Behind the top of a cooking machine, a short beam stands out sideways from a post and holds the two bearing plates of a lifting arm.

All distances are from the post's face, to which one end is welded:
- The post is 40 mm square, and the beam lies flush with its front and rear.
- Two 12 mm plates are welded under the beam, at 54.5 to 66.5 mm and at 245 to 257 mm.
- When the arm is drawn onto its stop, the near plate is pushed forward with 2,750 N and the far one backward with 950 N. Both forces act 95 mm below the beam's centre. At the same time the near plate is pulled down with 1,720 N and the far one pushed up with 240 N, 58 mm in front of that centre.
- A side cover's inner face is at 259 mm. The rear cover takes one ST4.2 tapping screw at 228.5 mm, at mid-height.
- Surroundings are warm and steamy.
- Yearly need: 200.

Twist and bending come together here, which calls for a closed section. The net 1,800 N at 95 mm twists the beam with 171 N m, and the downward pull only lessens that. In a 40 × 40 × 1.5 mm square tube that is 171,000 / (2 × 38.5² × 1.5) = 38 MPa of shear. At the near plate, the far one's 950 N and 240 N, 0.19 m away, bend it with 181 and 46 N m, or 79 MPa at a corner. Both are modest for 304 stainless.

The 40 mm size lets it weld flush to the post. It is sawn to 259 mm, which carries it past the far plate and up to the side cover. One 3.3 mm pilot hole in the rear wall takes the cover's tapping screw.

The model, in CadQuery:

```python
"""Spine. It runs along z from the post's face, with its rear wall on +x.

X_BEAM, the side cover's outer face, and SPINE_SCREW_X count from the machine's left side, which lies T + TUBE before the post's face.
"""

import cadquery as cq

T = 1.5
PILOT = 3.3  # for ST4.2 tapping screws
TUBE = 40
TUBE_WALL = 1.5
X_BEAM = 302
SPINE_SCREW_X = 270

length = X_BEAM - 2 * T - TUBE
holes = [SPINE_SCREW_X - T - TUBE]
d = PILOT
wall = TUBE_WALL

outer = cq.Workplane("XY").rect(TUBE, TUBE).extrude(length).edges("|Z").fillet(2 * wall)
inner = (
    cq.Workplane("XY")
    .rect(TUBE - 2 * wall, TUBE - 2 * wall)
    .extrude(length)
    .edges("|Z")
    .fillet(wall)
)
screw_holes = (
    cq.Workplane("YZ", origin=(TUBE / 2, 0, 0))
    .pushPoints([(0, z) for z in holes])
    .circle(d / 2)
    .extrude(5, both=True)
)

result = outer.cut(inner).cut(screw_holes)
```
